Two of these join a long drive shaft to its neighbours at either end, inside a robot's forearm. 800 a year.

All the shaft ends measure 32.015 mm and carry keys 10 mm wide that stand 3 mm proud. The long shaft's seat runs 45.5 mm from its shoulder to its end. After a gap of 0.5 mm comes the other shaft, free for 46 mm at the tighter end. One half of the coupling must stay put on the long shaft; the other must slip over its key at assembly and let the long shaft float by half a millimetre.

Everything turns inside a tube of 47 mm bore that runs at a different speed. Peak torque 26 Nm, both ways, at up to 3,230 rpm. The space is greased and closed.

The tube's 47 mm bore rules out flanges, clamps and flexible couplings. What fits is a plain sleeve, 45 mm outside, which leaves 1 mm all round.

It is 90 mm long: 2 mm less than the space between the shoulders, so the shaft can float. The first 43 mm are bored to 32 mm, tight on the long shaft. A short cone opens the rest to 32.055, which slides with 0.04 mm of play.

One keyway is broached right through, so both keys line up. It leaves 2.6 mm of wall at its corners, and for that reason the sleeve is tempered 42CrMo4, although 26 Nm loads the keys with only about 20 MPa.

An M6 thread, 22 mm from the tight end and a quarter turn from the keyway, takes a set screw that secures the fixed half. The rest is turned in one piece from bar.

CAD program (CadQuery, mm):

```python
"""Coupling sleeve."""

import cadquery as cq

LEAD = 0.5  # lead-in chamfer
TIGHT = 0.015  # a press seat's shaft over its bore
SLIP = 0.04  # a spigot under its bore


def reach(shaft, height, depth):
    return shaft / 2 - depth + height + 0.3


# A DIN 6885 parallel key on the +x side of its shaft
width, height, depth = 10, 8, 5
shaft = 32
start, end = 0, 90
outer = 45 / 2
bore = shaft / 2
wide_bore = (shaft + TIGHT + SLIP) / 2

sleeve = (
    cq.Workplane("XZ")
    .polyline(
        [
            (outer - LEAD, start),
            (outer, start + LEAD),
            (outer, end - LEAD),
            (outer - LEAD, end),
            (wide_bore + LEAD, end),
            (wide_bore, end - LEAD),
            (wide_bore, 45),
            (bore, 43),
            (bore, start + LEAD),
            (bore + LEAD, start),
        ]
    )
    .close()
    .revolve(360, (0, 0, 0), (0, 1, 0))
)

keyway = cq.Workplane("XY", origin=(0, 0, start)).box(
    reach(shaft, height, depth), width, end - start, centered=(False, True, False)
)
set_screw = cq.Workplane("XZ", origin=(0, outer, 22)).circle(6 / 2).extrude(7.5)

result = sleeve.cut(keyway).cut(set_screw)
```
